At the end of each arm of a spray drone, a motor mount sits on top of a 35 mm tube, and this part grips the tube from below. The mount's seat is 52 mm wide and 25 mm long, with M3 threads 21.5 mm to each side of the tube's axis and 8 mm before and behind the seat's middle; the tube has a 3.2 mm hole in its underside at that middle, to set the mount's angle. Thrust of 60 N lifts the mount 30 mm outboard of the seat, a pod shell with rounded lower edges leaves 25 mm below the tube's axis, and 160 are needed a year.

Thrust pulls the mount upward, so this cap is what holds it to the tube. Each of the two outboard screws sees 60 / 4 N plus 1,800 / (2 x 16) N from the offset, about 71 N, far below an M3's preload.

I mill it from 6061 bar and anodise it. It matches the seat, 52 x 25 mm, and stops 0.5 mm short of the tube's axis, so that the joint closes on the tube before metal meets metal. The crown is 3 mm thick and ends 20.5 mm below the axis, inside the pod.

The flanks slope up to the ears to clear the pod's rounded edges. Spot faces of 6 mm give the cap screws flat seats on ears 6 mm thick. An M3 thread through the crown takes a short screw whose tip enters the tube's hole and stops the mount from turning.

The model, in FreeCAD:

```python
"""Mount cap. The origin is on the tube's axis at the seat's middle; y points down and z along the tube."""

import math

import FreeCAD as App
import Part
from FreeCAD import Vector

CLEAR = {2.2: 2.4, 3: 3.4, 3.5: 3.9, 4: 4.5}  # clearance holes
LEAD_IN = 0.5
BAY = 45
CLAMP_W = 52
CLAMP_GAP = 1
CLAMP_SCREW = 21.5
ARM_D = 35
SEAT_L, SEAT_AT, SEAT_PITCH = 25, 30, 16  # the mount's seat: length, distance from the thrust line, pitch of its screws along the tube
MOUNT_CAP = (ARM_D, CLAMP_W, SEAT_L, 3)  # bore, width, length, wall
CAP_EAR, CAP_FLAT, CAP_SPOT = 6, 18, 6
SEAT_SCREWS = [(-SEAT_AT + i * SEAT_PITCH / 2, j * CLAMP_SCREW) for i in (-1, 1) for j in (-1, 1)]


def rod(start, direction, length, d):
    return Part.makeCylinder(d / 2, length, Vector(*start), Vector(*direction))


def seat_profile(bore, width, height):
    """Half of a split clamp, across its tube: it lies on +y, half the gap from the tube's axis."""
    r = bore / 2
    low = CLAMP_GAP / 2
    corner = math.sqrt(r**2 - low**2)
    angle = math.asin(low / r) + LEAD_IN / r  # the lead-in is measured along the bore
    x, y = r * math.cos(angle), r * math.sin(angle)
    right = [
        (x, y),
        (corner + LEAD_IN, low),
        (width / 2 - LEAD_IN, low),
        (width / 2, low + LEAD_IN),
        (width / 2, CAP_EAR + 1),
        (CAP_FLAT / 2, height),
    ]
    left = [(-px, py) for px, py in reversed(right)]
    outline = Part.makePolygon([Vector(px, py, 0) for px, py in right + left])
    arc = Part.Arc(Vector(-x, y, 0), Vector(0, r, 0), Vector(x, y, 0)).toShape()
    return Part.Face(Part.Wire(outline.Edges + [arc]))


def clamp_cap(bore, width, length, wall, screws=()):
    """The loose half of a split clamp, with spot faces for its screws at (x, z)."""
    top = bore / 2 + wall
    profile = seat_profile(bore, width, top)
    profile.translate(Vector(0, 0, -length / 2))
    cap = profile.extrude(Vector(0, 0, length))
    for x, z in screws:
        cap = cap.cut(rod((x, 0, z), (0, 1, 0), top, CLEAR[3]))
        cap = cap.cut(rod((x, CAP_EAR + CLAMP_GAP / 2, z), (0, 1, 0), top, CAP_SPOT))
    return cap


MOUNT_CAP_SCREWS = [(y, x + SEAT_AT) for x, y in SEAT_SCREWS]

cap = clamp_cap(*MOUNT_CAP, MOUNT_CAP_SCREWS)
cap = cap.cut(rod((0, 0, 0), (0, 1, 0), BAY, 3))  # M3; the screw's tip clocks the mount on the tube

result = cap
Part.show(result)
```
